Needed: something to keep a slack chain in its path along one side of a vehicle's hull, and to hold a coiled 4 mm motor lead clear of it.

Origin: midway between the axles, on the centre plane, at axle height.
- Hull: aluminium, side wall at y = 36, floor at z = −24.5. The lid closes at z = 30 over everything beyond y = 34.
- A worm housing hangs from the lid. From x = −62 to −3.5 its lips reach out to y = 33 on both sides, with their undersides at z = 28.5.
- Chain: y = 23.9 to 32.1, outer edges at z = ±17.8.
- Floor blocks at x = ±118.5 to ±137, reaching out to y = 23, top at z = −19. Bearing housings begin at x = ±143.
- Tensioners on the upper run reach in to x = ±115 and are fitted later, from 6.5 mm nearer the middle.
- A 42 mm motor lies on the centre line. It is lowered in together with the tensioners, between this piece and its twin on the other side.
- Dry gas, light rubbing only.
- 400 a year.

One piece can do both jobs if rail, guard and tray share a wall. That shape has hooks and undercuts, and 400 a year don't call for a mould, so it is sintered from PA12, which also insulates the lead.

The rail runs 280 mm under the lower run, 0.2 mm below the chain. The guard lies 0.7 mm over the upper run. It ends at x = ±107, so a tensioner coming in from 6.5 mm nearer the middle still passes when the piece lies 1 mm to one side.

The guard's top is the tray: 10.5 mm wide, with a 6 mm rim. Three hooks leave a 3.5 mm gap beside the rim, through which the lead is pressed in.

No screws are needed. A wider part of the rail lies between the floor blocks, with 1 mm at each end, the side wall backs it, and the lid stops it, 0.5 mm above its top edge. It is symmetrical end to end, so one shape serves both sides.

Three gaps allow for the process and for fitting:
- Ends: sintered PA12 holds about ±0.3%, which is ±0.7 mm on the wider part's 235 mm, and 30 K of warmth makes it outgrow the hull by another 0.5 mm. With 0.2 mm at each end it could jam or bow. With 1 mm at each end, 0.8 mm is left at worst.
- Lid: the height strays by ±0.3 mm and grows by 0.1 mm, so with 0.2 mm the piece could hold the lid off its seat. With the top edge at z = 29.5, 0.1 mm is left at worst. Jolted up against the lid, the rail lifts the chain's lower run by 0.3 mm, which is light rubbing.
- Motor: guard and rim start at y = 21.5, so the rims of the two guides stand 43 mm apart and leave the 42 mm motor 0.5 mm on either side on its way down. From y = 21 they would leave it none. The gap beside the hooks is narrower than the lead, which still presses through.

CAD program (CadQuery, mm):

```python
"""Chain guide. A rail under the lower run, a guard over the upper one, and on that a tray for a wheel motor's lead. Saddles, hull and lid shut it in."""

import cadquery as cq

ABOVE = (True, True, False)
HULL_TOP = 30
TUB_HALF_Y = 36
TUB_FLOOR = -24.5
SADDLE_TOP = -19
MOTOR_FACE = 118
BRACKET_HALF = 23
CHAIN_OUT = 17.8
GUIDE_HALF, RAIL_HALF, GUIDE_IN, GUIDE_WALL, GUIDE_PLAY = 107, 140, 21.5, 1.5, 0.2
END_PLAY, LID_PLAY = 1, 0.5  # at each saddle and under the lid: sintered PA12 strays, and outgrows the hull when warm
TRAY_FLOOR, TRAY_RIM, TRAY_BACK, TRAY_HOOKS, TRAY_HOOK = 20, 26, 33.5, (-30, 0, 30), (10, 7)


def mid(span):
    return (span[0] + span[1]) / 2


def bar(half, inner, high):
    return cq.Workplane("XY", origin=(0, mid((inner, wall)), TUB_FLOOR)).box(2 * half, wall - inner, high - TUB_FLOOR, centered=ABOVE)


wall, top, roof, rail = TUB_HALF_Y - GUIDE_PLAY, HULL_TOP - LID_PLAY, TRAY_FLOOR - GUIDE_WALL, -CHAIN_OUT - GUIDE_PLAY
guide = (
    cq.Workplane("YZ")
    .polyline([
        (TRAY_BACK, rail), (wall, rail), (wall, top), (TRAY_BACK, top), (TRAY_BACK, TRAY_FLOOR),
        (GUIDE_IN + GUIDE_WALL, TRAY_FLOOR), (GUIDE_IN + GUIDE_WALL, TRAY_RIM), (GUIDE_IN, TRAY_RIM),
        (GUIDE_IN, roof), (TRAY_BACK, roof),
    ])
    .close()
    .extrude(GUIDE_HALF, both=True)
)
guide = guide.union(bar(RAIL_HALF, BRACKET_HALF + GUIDE_PLAY, rail).faces(">Z").edges("|Y").chamfer(2))
guide = guide.union(bar(MOTOR_FACE + 0.5 - END_PLAY, GUIDE_IN, SADDLE_TOP - GUIDE_PLAY))
hooks = (
    cq.Workplane("XY", origin=(0, 0, TRAY_RIM + 0.5))
    .pushPoints([(x, TRAY_BACK - TRAY_HOOK[1] / 2) for x in TRAY_HOOKS])
    .box(*TRAY_HOOK, GUIDE_WALL, centered=ABOVE)
)

result = guide.union(hooks)
```
